Four of these feet hold up the corners of a loaded wooden cabinet, in sight at the front.

- The cabinet's underside is 130 mm above the floor.
- From above, an M8 screw comes down on the foot's axis and reaches 35 mm below that underside. The buyer tightens it, and it may be undone for a house move.
- Under the foot goes a bought non-slip glide: pad 25 mm across and 2 mm thick, ribbed stem 8.2 mm across and 10 mm long.
- Loads: 600 N down, and 150 N sideways at the floor when the unit is knocked or dragged.
- One side of each foot can face the wall.
- Dry indoor use; 8,000 a year.

The sideways load sets the joint: 150 N x 130 mm = 19.5 N·m, which levers on the foot's 20 mm radius and pulls about 975 N on the screw. A thread cut into end grain would wear each time the foot came off. A steel barrel nut across the grain is better. Its hole is 25 mm below the top, so the wood above it shears over about 750 mm², at 1.3 MPa.

The foot is turned from ash, 128 mm long; the glide makes up the 130. It is 40 mm across at the top for a wide seat, 36 at a small ring groove 40 mm up, and 27 at the floor, just wider than the pad.

The nut's 12.5 mm hole opens on one side only, which faces the wall. It is 30 mm deep, so its end stops the 20 mm nut on the axis. The 9 mm screw bore is 40 deep, 5 past the screw's tip. The stem's 8 mm hole grips the ribs.

CAD program (CadQuery, mm):

```python
"""Foot, standing upright: z = 0 is its lower end, which the glide holds 2 mm above the floor, and +Y faces the wall."""

import cadquery as cq

LEG_D = 40
TIP_D, KNEE_D, KNEE_H, TAPER_H, RING_R = 27, 36, 40, 128, 1
TAPER = [(TIP_D / 2, 0), (KNEE_D / 2, KNEE_H), (LEG_D / 2, TAPER_H)]
BARREL_D, BARREL_L, BARREL_DROP, BARREL_PLAY, FOOT_BORE_DEPTH = 12, 20, 25, 0.5, 40  # M8 barrel nut
STEM_D = 8
STEM_L = 10
CLEAR_8 = 9

ring = (
    cq.Workplane("XZ")
    .moveTo(*TAPER[1])
    .circle(RING_R)
    .revolve(360, (0, 0, 0), (0, 1, 0))
)

plug = cq.Workplane("XY").circle(STEM_D / 2).extrude(STEM_L + 1)

barrel_nut = (
    cq.Workplane("XZ", origin=(0, LEG_D / 2, TAPER_H - BARREL_DROP))
    .circle((BARREL_D + BARREL_PLAY) / 2)
    .extrude((LEG_D + BARREL_L) / 2)
)

screw = (
    cq.Workplane("XY", origin=(0, 0, TAPER_H))
    .circle(CLEAR_8 / 2)
    .extrude(-FOOT_BORE_DEPTH)
)

foot = (
    cq.Workplane("XZ")
    .polyline([(0, 0), *TAPER, (0, TAPER_H)])
    .close()
    .revolve(360, (0, 0, 0), (0, 1, 0))
    .cut(ring)
    .cut(plug)
    .cut(barrel_nut)
    .cut(screw)
)

result = foot
```
